One part must hold a flooded motor, guide its impeller and bolt to the boat. Measure z forward from the duct's aft face, on the rotor's axis, in mm.

- Impeller: 41 across, blades from z 6 to 13.8, 3,000 rpm. Its hub, 27 across, turns round the stator and reaches forward to z 20.5.
- Stator: bore 8.06, from z 10.5 to 18.5, bonded on; peak torque 0.04 N m. Its cable leaves forward at radius 7.4 with a 10 mm plug.
- Two plain bushes, 4.5 outside with 7.5 flanges, flange seats at z 9 and 26. They must line up.
- Hull: two bosses at z 34, 27.8 to each side, tops 1.25 below the axis, for 2.9 mm screws.
- Outlet nozzle: against the aft face, two 2.9 mm screws at radius 28, 40° above horizontal on one side and opposite. The other thruster's nozzle is handed; the duct is not.

The water surface is 30 above the axis, and the impeller must not draw air. Pool water; 100,000 a year.

If bearing seats, stator seat and shroud were separate pieces, their errors would add up at the blade tips. I mould them as one in ASA. The bore is 42 mm at the inlet and widens aft by its draft, which leaves about 0.65 mm round the impeller.

Four arms at the inlet carry a bearing tube 8 mm across. Both bush seats are reamed to 4.43 in one pass, so they share an axis and press the 4.5 mm bushes. A notch 11 mm wide beside the tube lets the motor's plug through.

The bore's top is only 9 mm under water. A visor therefore runs 25 mm ahead of the shroud, over the upper 110°, so water comes in from below and the sides.

Two ears take the hull screws. Their slots are open forward, so the mould forms them along the axis without slides. The flange, 61 x 51 mm, has four bosses and so takes either nozzle.

The model, in CadQuery:

```python
"""Thruster duct. Flange, shroud, visor, four arms and the bearing tube that carries the stator. Its four bosses take either nozzle."""

import math
import cadquery as cq

SKIN = 2.5
DRAFT = 1
LEAST_DRAFT = 0.6
SIDES = (1, -1)  # port, starboard
PILOT = {2.2: 1.75, 2.9: 2.3, 3.5: 2.8}
BOSS = {2.2: 5, 2.9: 6.6, 3.5: 7.6}
NOZZLE_SCREW_R, NOZZLE_SCREW_TURN = 28, 40  # in two corners of the nozzle, reached through its grille
DUCT_FLANGE = (61, 51, 7)
VISOR_L, VISOR_ANGLE = 25, 55  # it roofs the inlet, so that the impeller draws no air
SHROUD_D, SHROUD_L, HUB_D = 42, 26, 24
EAR_X, EAR_SCREW, EAR_T = 27.8, 34, 2.5
TUBE_D = 8
TUBE_END = 9
LEAD_NOTCH = 11
BUSH_SEAT = 4.43
STATOR_Z = (10.5, 18.5)


def rise(length, degrees=DRAFT):
    return abs(length) * math.tan(math.radians(degrees))


DISC_Z = SHROUD_L - SKIN

end = SHROUD_L + VISOR_L

flange = (
    cq.Workplane()
    .rect(*DUCT_FLANGE[:2])
    .extrude(SKIN)
    .edges("|Z")
    .fillet(DUCT_FLANGE[2])
)

# shroud and visor
sector = [(0, 0), *((s * rise(40, VISOR_ANGLE), 40) for s in SIDES)]
envelope = (
    cq.Workplane()
    .box(60, 60, SHROUD_L, centered=(True, True, False))
    .union(
        cq.Workplane(origin=(0, 0, SHROUD_L))
        .polyline(sector)
        .close()
        .extrude(VISOR_L, taper=DRAFT)
    )
)
shroud = (
    cq.Workplane(origin=(0, 0, 1))
    .circle((SHROUD_D + 5) / 2)
    .extrude(end - 1, taper=LEAST_DRAFT)
    .intersect(envelope)
)
visor_bore = cq.Solid.makeCone(
    SHROUD_D / 2, SHROUD_D / 2 + rise(VISOR_L), VISOR_L, cq.Vector(0, 0, SHROUD_L)
)
duct = flange.union(shroud).cut(cq.Workplane(obj=visor_bore))

# nozzle bosses, each with a rib to the shroud
rib_start = SHROUD_D / 2 + 1
for side in SIDES:
    bosses = (
        cq.Workplane(origin=(0, 0, 1))
        .polarArray(NOZZLE_SCREW_R, side * NOZZLE_SCREW_TURN, 360, 2)
        .circle(BOSS[2.9] / 2)
        .extrude(9, taper=DRAFT)
    )
    ribs = (
        cq.Workplane(origin=(0, 0, 1))
        .polarArray((rib_start + NOZZLE_SCREW_R) / 2, side * NOZZLE_SCREW_TURN, 360, 2)
        .rect(NOZZLE_SCREW_R - rib_start, 2)
        .extrude(8, taper=DRAFT)
    )
    duct = duct.union(bosses).union(ribs)

# slotted ears
ear_start, ear_end = SHROUD_D / 2 + 0.8, EAR_X + 3.6
ears = (
    cq.Workplane()
    .polarArray((ear_start + ear_end) / 2, 0, 360, 2)
    .rect(ear_end - ear_start, EAR_T + 0.66)
    .extrude(EAR_SCREW + 4.5, taper=LEAST_DRAFT)
)
slot = (
    cq.Workplane("XZ")
    .polyline([
        (EAR_X - 1.6, EAR_SCREW - 1.7),
        (EAR_X + 1.6, EAR_SCREW - 1.7),
        (EAR_X + 1.75, EAR_SCREW + 6),
        (EAR_X - 1.75, EAR_SCREW + 6),
    ])
    .close()
    .extrude(3, both=True)
    .edges("|Y and <Z")
    .fillet(1.5)
)
duct = duct.union(ears.cut(slot).cut(slot.mirror("YZ")))

shroud_bore = cq.Solid.makeCone(
    SHROUD_D / 2 + rise(SHROUD_L, LEAST_DRAFT), SHROUD_D / 2, SHROUD_L
)
duct = duct.cut(cq.Workplane(obj=shroud_bore))

# arms, drafted downward from the shroud's rim
arm_start, arm_end = HUB_D / 2 - 1, SHROUD_D / 2 + 1
arms = (
    cq.Workplane("YX", origin=(0, 0, SHROUD_L))
    .polarArray((arm_start + arm_end) / 2, 45, 360, 4)
    .rect(arm_end - arm_start, 2.6)
    .extrude(4.5, taper=DRAFT)
)

# hub disc and bearing tube
tube = (
    cq.Workplane("XZ")
    .polyline([
        (0, TUBE_END),
        (TUBE_D / 2 - 0.4, TUBE_END),
        (TUBE_D / 2 - 0.09, TUBE_END + 0.5),
        (TUBE_D / 2, STATOR_Z[1]),
        (TUBE_D / 2 + 0.8, STATOR_Z[1]),
        (TUBE_D / 2 + 0.9, DISC_Z),
        (HUB_D / 2, DISC_Z),
        (HUB_D / 2, SHROUD_L),
        (0, SHROUD_L),
    ])
    .close()
    .revolve(360, (0, 0, 0), (0, 1, 0))
)
duct = duct.union(arms).union(tube)

notch_start, notch_end = TUBE_D / 2 + 1.2, HUB_D / 2 + 4
notch = (
    cq.Workplane(origin=(0, 0, DISC_Z))
    .center(0, (notch_start + notch_end) / 2)
    .rect(LEAD_NOTCH, notch_end - notch_start)
    .extrude(SKIN)
    .edges("|Z")
    .fillet(1)
)
bush_seat = (
    cq.Workplane(origin=(0, 0, TUBE_END))
    .circle(BUSH_SEAT / 2)
    .extrude(SHROUD_L - TUBE_END)
)
duct = duct.cut(notch).cut(bush_seat)

# cored holes for the nozzle's tapping screws
for side in SIDES:
    pilots = (
        cq.Workplane()
        .polarArray(NOZZLE_SCREW_R, side * NOZZLE_SCREW_TURN, 360, 2)
        .circle(PILOT[2.9] / 2)
        .extrude(8.5, taper=LEAST_DRAFT)
    )
    duct = duct.cut(pilots)

result = duct
```
